Two free wheels carry the back of a light floor robot and keep it heading straight. Each one:

- turns on a fixed steel pin, 2.0 mm across, whose axis is 10 mm above the floor;
- sits between two plastic ribs that hold the pin, 7.1 mm apart at the pin;
- has a housing round it, 23 mm long in the rolling direction, with a roof 11.2 mm above the pin's axis;
- carries about 0.6 N in use, and 33 N when someone rests a foot on the robot;
- may have a gate mark on its hub's end, which must not rub on the ribs;
- runs without grease, since it is open to dust and hair, and must not mark a wooden floor.

The robot sells 200,000 a year, so 400,000 wheels are needed.

Running dry on steel at about 0.6 N, polypropylene is slippery enough, cheap and soft on floors. At 400,000 a year the wheel is moulded complete.

The pin's height fixes the diameter at 20 mm, which leaves 1.2 mm under the roof. The tread is 5.5 mm wide and slightly crowned: it falls 0.12 mm toward each side. The mould can then part at the crown, each half has draft, and the parting line lies on a smooth ridge. The edges are bevelled.

Behind the tread the wheel is hollowed to a 1.4 mm web, with a rim about 1.5 mm thick, so it cools evenly and stays round.

The bore is 2.2 mm, loose enough to spin with some dust in it. The hub is 6.1 mm long and leaves 1 mm between the ribs. That alone doesn't keep a gate mark on the hub's end from rubbing: the wheel can slide along the pin until a mark of any height meets a rib. So the gate sits on the web, whose face lies 2.35 mm behind the hub's end: even a mark 1 mm high stays clear of the ribs there, wherever the wheel slides. The model leaves the mark itself out. Under a foot the pin presses on the hub with 33/(2 × 6.1) = 2.7 MPa.

The model, in CadQuery:

```python
"""Idler, built about its own middle: the pin's axis is z, and the floor lies 10 mm from it."""

import cadquery as cq

PLAY = 0.2  # running fit of moulded pieces
LEAD_IN = 0.3
GEAR_HUB_D = 4.4
PIN_D = 2
IDLER_D = 20
IDLER_W = 5.5
IDLER_HUB_L = IDLER_W + 0.6  # it leaves 1 mm of end play between the ribs that hold the pin

# The mould's gate sits on the web, where its mark can't reach the ribs that hold the pin
r, half, hub = IDLER_D / 2, IDLER_W / 2, IDLER_HUB_L / 2
side = [(r - 0.12, half - 0.5), (r - 0.6, half), (r - 1.5, half), (r - 1.6, 0.7), (GEAR_HUB_D / 2 + 0.4, 0.7), (GEAR_HUB_D / 2 + 0.3, hub), (0, hub)]
idler = (
    cq.Workplane("XZ")
    .polyline([(x, -z) for x, z in side[::-1]] + [(r, 0)] + side)
    .close()
    .revolve(360, (0, 0, 0), (0, 1, 0))
    .faces(">Z")
    .workplane()
    .hole(PIN_D + PLAY)
    .faces("<Z")
    .edges(cq.selectors.RadiusNthSelector(0))
    .chamfer(LEAD_IN)
)

result = idler
```
